At the tail of a school robot, this arm holds a flat-lying wheel out behind each side plate, left and right, 40,000 a year in all. The plate is 6 mm thick, with 3.6 mm holes at 6 mm pitch running forward along its bottom row, and ends 4 mm behind the last one; measured from that hole at the plate's inner face, the wheel's upright 3.4 mm shaft stands 17.2 mm outward and 27.2 mm back, and turns in the arm between a hub below and a bush above that lie 6.2 mm apart, level with the row. On the plate's outer face a cell holder covers 58 mm of the row, from 4 mm ahead of the last hole forward. When the robot is set down tail first, the floor pushes up with 3.4 N at a point 18 mm behind the shaft, and pupils fit and remove the arm by hand.

The shaft stands outside the plate, but the arm has to start on its inner face, so it must pass round the plate's end. One leg runs along the face with seven holes, counting the corner's. The corner hole lies 6 mm behind the plate's last one, just far enough for the second leg to clear the end. That leg turns out by 45°, and its fifth hole lands on the shaft.

Three studs at 12 mm spacing hold the first leg to the plate. The arm is 8 mm wide and 6 mm thick, which leaves 0.1 mm to hub and bush. The load acts 43 mm along the leg from the corner hole. There 146 N mm on a section of at least 14 mm³ gives 10 MPa at most, light work for ABS.

Both faces are alike, so the same piece turned over serves the other side, and one mould is enough. It parts at half the thickness, through the studs.

CAD program (FreeCAD, mm):

```python
"""Bent block. The root leg runs along -x from the corner hole, the tip leg at BEND toward +y.
The origin is the middle of the corner hole, 6 behind the plate's last hole and 4 inward of its inner face; +x points back and +y outward."""

import math
import FreeCAD as App
import Part
from FreeCAD import Vector

PITCH, THICK, EDGE = 6, 6, 4  # EDGE: from the last hole to the block's side
HOLE, SHAFT_HOLE = 3.6, 5
RING_WALL, RIM, RECESS = 1, 0.7, 0.8
CRUSH = 0.09
STUD_D, STUD_FLATS, STUD_L, LEAD_IN = HOLE + CRUSH, 3.2, 2.9, 0.3
DIMPLE, DIMPLE_FLOOR = 1.4, 0.9
DRAFT = 0.6
BEND, BENT_ROOT_HOLES, BENT_TIP_HOLES = 45, 6, 5
Z = Vector(0, 0, 1)


def stud_section():
    """A rounded square, whose corners bed into a hole as crush ribs."""
    radius = (STUD_FLATS * math.sqrt(2) - STUD_D) / (2 * math.sqrt(2) - 2)
    flat = STUD_FLATS / 2
    c = flat - radius
    m = c + radius * math.sqrt(0.5)
    side = Part.makeLine(Vector(flat, -c, 0), Vector(flat, c, 0))
    corner = Part.Arc(Vector(flat, c, 0), Vector(m, m, 0), Vector(c, flat, 0)).toShape()
    edges = [e.rotated(Vector(), Z, 90 * k) for k in range(4) for e in (side, corner)]
    return Part.Face(Part.Wire(edges))


def stud():
    """A dimpled stud along +z with its lead-in; its root reaches into the drafted wall."""
    body = stud_section().translated(Vector(0, 0, -0.2)).extrude(Vector(0, 0, STUD_L + 0.2))
    body = body.makeChamfer(LEAD_IN, [e for e in body.Edges if e.CenterOfMass.z > STUD_L - 0.01])
    dimples = [Part.makeBox(DIMPLE, 2, DIMPLE, Vector(-DIMPLE / 2, y, 0.5)) for y in (DIMPLE_FLOOR, -DIMPLE_FLOOR - 2)]
    return body.cut(dimples)


def outward(at, angle):
    """Where a stud leaves a block's edge, pointing at that angle."""
    along_x = App.Rotation(Vector(0, 1, 0), Vector(0, 0, 1), Vector(1, 0, 0))
    return App.Placement(at, App.Rotation(Z, angle) * along_x)


def perforated(half, field, holes, shaft_holes, studs):
    """A kit block: a plate parted at half its thickness, with ringed holes, sunk faces and studs on its edges."""
    bores = [(at, SHAFT_HOLE if at in shaft_holes else HOLE) for at in holes]
    floor = Vector(0, 0, THICK / 2 - RECESS)
    rings = [Part.makeCylinder(d / 2 + RING_WALL, RECESS, at + floor) for at, d in bores]
    sunk = field.translated(floor).extrude(Vector(0, 0, RECESS)).cut(rings).removeSplitter()
    drilling = [Part.makeCylinder(d / 2, THICK / 2, at) for at, d in bores]
    half = half.cut([sunk] + drilling)
    block = half.fuse(half.mirror(Vector(), Z))
    pin = stud()
    return block.fuse([pin.transformed(place.toMatrix()) for place in studs])


def tip(s, t=0, z=0):
    """A point of the tip leg, s along it and t to its left."""
    return App.Rotation(Z, BEND).multVec(Vector(s, t, z))


root_end, tip_end = -BENT_ROOT_HOLES * PITCH - EDGE, BENT_TIP_HOLES * PITCH + EDGE
mitre = EDGE * math.tan(math.radians(BEND / 2))


def outline(inset=0, z=0):
    """The corners of the bent outline, moved inward by the inset."""
    side = EDGE - inset
    m = side * math.tan(math.radians(BEND / 2))
    return [
        Vector(root_end + inset, -side, z),
        Vector(m, -side, z),
        tip(tip_end - inset, -side, z),
        tip(tip_end - inset, side, z),
        Vector(-m, side, z),
        Vector(root_end + inset, side, z),
    ]


def polygon(points):
    return Part.Face(Part.makePolygon(points + points[:1]))


def drafted_half():
    """The upper half of the plate; its draft rounds the inner corner of the bend into a slim cone."""
    height = THICK / 2
    inset = height * math.tan(math.radians(DRAFT))
    low, high = outline(), outline(inset, height)
    inner = low[4]
    tip_side = tip(mitre, EDGE - inset, height)
    root_side = Vector(-mitre, EDGE - inset, height)
    arc = Part.makeCircle(inset, inner + Vector(0, 0, height), Z, 270, 270 + BEND)
    rim = Part.makePolygon([root_side, high[5]] + high[:4] + [tip_side])

    faces = [polygon(low), Part.Face(Part.Wire(rim.Edges + [arc]))]
    for i, j in ((0, 1), (1, 2), (2, 3), (5, 0)):
        faces.append(polygon([low[i], low[j], high[j], high[i]]))
    faces.append(polygon([low[3], inner, tip_side, high[3]]))
    faces.append(polygon([inner, low[5], high[5], root_side]))
    faces.append(Part.makeLine(inner, root_side).revolve(inner, Z, BEND))
    return Part.makeSolid(Part.makeShell(faces))


holes = [Vector(-k * PITCH, 0, 0) for k in range(BENT_ROOT_HOLES + 1)] + [tip(k * PITCH) for k in range(1, BENT_TIP_HOLES + 1)]
studs = [outward(Vector(-k * PITCH, EDGE, 0), 90) for k in (1, 3, 5)] + [outward(Vector(-k * PITCH, -EDGE, 0), -90) for k in (2, 4, 6)]
studs += [outward(tip(k * PITCH, EDGE), BEND + 90) for k in (2, 4)] + [outward(tip(k * PITCH, -EDGE), BEND - 90) for k in (1, 3)]
studs += [outward(Vector(root_end, 0, 0), 180), outward(tip(tip_end), BEND)]

result = perforated(drafted_half(), polygon(outline(RIM)), holes, [Vector(-4 * PITCH, 0, 0), tip(3 * PITCH)], studs)
Part.show(result)
```
